We need the piece that closes the drive-end bearing housing of a dry vane pump and holds a wave washer against the bearing. Take the end face of the bearing boss as datum. The boss is 85 mm across, with a 52 mm bearing bore and three M6 threads, 14 mm deep, at 33 mm radius, 120 degrees apart. The bearing's outer ring ends 3 mm below the datum. The washer is 51 mm outside and 42 mm inside, and must work at 1.5 mm height.

A fan nose of 29 mm diameter turns at 1,450 rpm through the middle. The fan's hub widens to 42 mm from 9 mm above the datum. From 17 mm above it, the fan's blades sweep over the whole boss. The boss runs at up to about 100 °C in moving room air. We build 400 pumps a year, one piece in each.

The washer has 3 mm of depth but must work at 1.5 mm, so the cap needs a spigot 1.5 mm long. I make the spigot 51.8 mm across: it enters the 52 mm bore with 0.1 mm all round and backs the whole washer.

The flange is 85 mm, like the boss, and 6 mm thick. That leaves 3 mm to the turning hub. The centre hole is 31 mm, so the 29 mm fan nose has 1 mm of air on each side.

Three 6.6 mm holes take M6 screws. An M6 x 16 then has 10 mm of thread in the boss. Their heads stand beside the 42 mm hub: at 33 mm radius, a 10 mm head comes no nearer than 28 mm to the axis. The heads are 6 mm high and end 12 mm above the datum, 5 mm short of the blades.

It is turned from 6061-T6 bar and drilled. The shape is all round steps, so a casting would save nothing. The washer's load is light and aluminium carries it easily.

The model, in CadQuery:

```python
"""Inner cap."""

import cadquery as cq

CLEAR = {6: 6.6, 8: 9, 10: 12}
COVER_H = 36
BEARING_D = 52
BEARING_W = 15
BEARING_Z = 17
BEARING_TOP = BEARING_Z + BEARING_W
FLOAT = 1  # the drive bearing stands off its cover's shoulder, so the wave washer loads both bearings through the shaft
DRIVE_TOP = BEARING_TOP + FLOAT
INNER_CAP_T, INNER_CAP_BORE, WAVE_H = 6, 31, 1.5
CAP_D = 85
CAP_SCREW_R = 33

spigot = DRIVE_TOP + WAVE_H - COVER_H
cap = (
    cq.Workplane("XY")
    .circle(CAP_D / 2)
    .extrude(INNER_CAP_T)
    .union(cq.Workplane("XY").circle((BEARING_D - 0.2) / 2).extrude(spigot))
    .faces(">Z")
    .workplane()
    .hole(INNER_CAP_BORE)
    .faces(">Z")
    .workplane()
    .polarArray(CAP_SCREW_R, 0, 360, 3)
    .hole(CLEAR[6])
)

result = cap
```
